Carrying 790 N of push from an air piston to a guided slide, this rod moves 146 mm at up to 0.5 m/s in humid indoor air. Measured from its rear end, which seats in a 12.7 mm socket and takes a 1/4-28 screw 10.1 mm deep, the load's shoulder lies at 173.55 mm, followed by a 5/16-24 UNF-2A male thread 12.7 mm long, run-out included; a 7/16 in spanner must hold the rod near that shoulder. It slides in bushings of 12.70 mm bore and through an O-ring of 1.78 mm cord in a 15.85 mm housing, both of which are pushed on over the threaded end at assembly; 5,000 a year.

Seal and bushings decide the surface: 303 stainless, turned, centreless ground to 12.66 mm and passivated, so it needs no plating in humid air. This leaves 0.04 mm of play and squeezes the O-ring by 10 %.

The threaded end must pass the seal unharmed. The shoulder's edge therefore tapers over 0.6 mm to 12.06 mm, less than the seated ring's 12.29 mm bore. The spanner flats, 11.1 mm across and 3.2 mm long, run out in 30° ramps that the ring can ride up. Against a wide load they take only a thin spanner.

Behind the male thread a relief, 6.4 mm in diameter and 2 mm wide, lets the load seat on the shoulder. It is the thinnest section, and even the full 790 N gives only 25 MPa there. The rear hole is threaded 12 mm deep and drilled to 15 mm, so the screw clamps before it bottoms.

The part in CadQuery (millimetres):

```python
"""Rod."""

from math import radians, tan
import cadquery as cq

STROKE = 146.05
EDGE = 0.3                                      # edge break
CAP_T = 12.7
FLOOR = 4
PISTON_T = 8
SOCKET_DEPTH = 2
BODY_L = FLOOR + PISTON_T + STROKE + CAP_T
GUIDE_D = 12.7                                  # 1/2 in: the piston's socket, and the bushings once pressed in
ROD_D, ROD_PROUD = GUIDE_D - 0.04, 12.8
ROD_Z = FLOOR + PISTON_T - SOCKET_DEPTH
ROD_L = BODY_L + ROD_PROUD - ROD_Z              # to the shoulder
ROD_LEAD_L = 0.6                                # lead-in for the seal
FLATS, FLATS_L, RAMP = 11.1, 3.2, 30            # for a 7/16 in spanner; they run out in ramps that the seal rides up
STUD_D = 7.9
STUD_L = 12.7
STUD_LEAD = 0.8
RELIEF_D, RELIEF_W = 6.4, 2
ROD_THREAD, ROD_DRILL, ROD_DEPTH = 12, 5.5, 15          # for the piston screw
FLAT_D = 6.35


def drill_point(d):
    return d / 2 / tan(radians(59))


def tapped_hole(d, thread, drill, depth):
    """A blind tapped hole from z = 0 upward, to be subtracted."""
    return (
        cq.Workplane("XZ")
        .polyline([(0, 0), (d / 2, 0), (d / 2, thread), (drill / 2, thread),
                   (drill / 2, depth), (0, depth + drill_point(drill))])
        .close()
        .revolve(360, (0, 0, 0), (0, 1, 0))
    )


r, stud, tip = ROD_D / 2, STUD_D / 2, ROD_L + STUD_L
rod = (
    cq.Workplane("XZ")
    .polyline([(0, 0), (r - EDGE, 0), (r, EDGE), (r, ROD_L - ROD_LEAD_L), (r - EDGE, ROD_L),
               (RELIEF_D / 2, ROD_L), (RELIEF_D / 2, ROD_L + RELIEF_W), (stud, ROD_L + RELIEF_W),
               (stud, tip - STUD_LEAD), (stud - STUD_LEAD, tip), (0, tip)])
    .close()
    .revolve(360, (0, 0, 0), (0, 1, 0))
)

flat, foot = FLATS / 2, ROD_L - FLATS_L
flat_cut = (
    cq.Workplane("YZ")
    .polyline([(flat, ROD_L), (flat, foot),
               (ROD_D, foot - (ROD_D - flat) / tan(radians(RAMP))), (ROD_D, ROD_L)])
    .close()
    .extrude(r, both=True)
)
rod = rod.cut(flat_cut).cut(flat_cut.mirror("XZ"))
rod = rod.cut(tapped_hole(FLAT_D, ROD_THREAD, ROD_DRILL, ROD_DEPTH))

result = rod
```
